Keep the grease on a small gear train and off the belts and plugs beside it. Datum: the forearm's axis where it meets the front face of a mounting plate, z away from the plate.

- On the axis: a 23 mm shaft, then a 91.8 mm wheel at z 34 to 49.
- At (16.2, −49.9): an 81.1 mm wheel at z 24 to 32 and an 18.3 mm pinion at z 33 to 50. They share a sprung shaft that slides up to 1 mm either way.
- At (16.2, −94.7): a motor pinion with a 20 mm hub, ending at z 33, in a 50 mm opening in the plate.

A cast barrel, 94 mm inside and 114 mm outside, faces the train at about z 52. The plate has M4 threads at (−22, −86) and (47, −92). A 60 mm square motor stands on the plate beside the 81.1 mm wheel, its near side at x 62.8, or at 61 when its belt is slackened. The 81.1 mm wheel and both pinions are on the plate before the case goes on. That motor follows, and the plate then slides in behind the barrel, toward −x. The large wheel and the 23 mm shaft arrive last, from the front. There is no load but grease thrown about, warm. 60 a year.

The shape is five overlapping round rooms at different depths. At 60 a year that doesn't pay for a mould, and sheet couldn't follow it, so it is printed in PA12 powder, which stands warm grease.

Each room clears what turns in it by 1.4 to 2.5 mm, with 2 mm walls. With the pinion slid fully forward, 0.5 mm is left before its end wall. The case passes the motor beside it by 0.7 mm when that belt is slackened. The back is open, so the case slips over the fitted gears and the plate closes it. The front is open toward the barrel, so the large wheel can enter; the rim ends about 1 mm short of the casting. The pinion's room reaches past the barrel's edge, and there it keeps its own end wall.

A 3 mm foot, 56 mm across, covers the 50 mm motor opening. Two ears with 4.5 mm holes run from the case to the M4 threads.

CAD program (CadQuery, mm):

```python
"""Roll gear case. It keeps the grease on the gears of axis 4, and off the belts and plugs. The motor plate closes it behind, the housing's barrel in front. Here the plate's front face lies at z = 100, not at 0."""

from math import acos, atan2, cos, degrees, dist, radians, sin
import cadquery as cq


def polar(r, angle, about=(0, 0)):
    return (about[0] + r * cos(radians(angle)), about[1] + r * sin(radians(angle)))


ROLL_FAST, ROLL_SLOW = (0.8, 12, 100), (1.25, 12, 72)  # module, pinion, wheel


def centres(stage):
    module, pinion, wheel = stage
    return module * (pinion + wheel) / 2


def prism(circle, start, end):
    x, y, r = circle
    return cq.Workplane("XY", origin=(0, 0, start)).center(x, y).circle(r).extrude(end - start)


def ear(p, r, hub, hub_r, start, end):
    """A round screw ear whose sides run tangent to a circle about the hub."""
    toward = degrees(atan2(hub[1] - p[1], hub[0] - p[0]))
    lean = degrees(acos((r - hub_r) / dist(p, hub)))
    return (
        cq.Workplane("XY", origin=(0, 0, start))
        .moveTo(*polar(r, toward - lean, p))
        .lineTo(*polar(hub_r, toward - lean, hub))
        .lineTo(*polar(hub_r, toward + lean, hub))
        .lineTo(*polar(r, toward + lean, p))
        .threePointArc(polar(r, toward + 180, p), polar(r, toward - lean, p))
        .close()
        .extrude(end - start)
    )


PLATE_FRONT = 100
LAY_4 = polar(centres(ROLL_SLOW), -72)
MOTOR_4 = polar(centres(ROLL_FAST), -90, LAY_4)
ROLL_LAY_TEETH_END = 150
ROLL_CASE_WALL, ROLL_CASE_FOOT, ROLL_CASE_SCREWS = 2, 3, [(-22, -86), (47, -92)]

wall, mouth = ROLL_CASE_WALL, ROLL_LAY_TEETH_END + 1.5
rooms = [((*LAY_4, 42), PLATE_FRONT, 134), ((*MOTOR_4, 12.5), PLATE_FRONT, 134.5), ((0, 0, 13.5), PLATE_FRONT, 133), ((0, 0, 48), 132.5, mouth), ((*LAY_4, 11), 133, mouth)]

case = prism((*MOTOR_4, 28), PLATE_FRONT, PLATE_FRONT + ROLL_CASE_FOOT)
for (x, y, r), start, end in rooms:
    case = case.union(prism((x, y, r + wall), max(start - wall, PLATE_FRONT), end + wall))
for p in ROLL_CASE_SCREWS:
    case = case.union(ear(p, 5.5, LAY_4, 20, PLATE_FRONT, PLATE_FRONT + ROLL_CASE_FOOT))
for circle, start, end in rooms:
    case = case.cut(prism(circle, start, end))
case = case.cut(prism((0, 0, 58), mouth - 0.2, mouth + wall))
for p in ROLL_CASE_SCREWS:
    case = case.cut(prism((*p, 2.25), PLATE_FRONT, PLATE_FRONT + ROLL_CASE_FOOT))

result = case
```
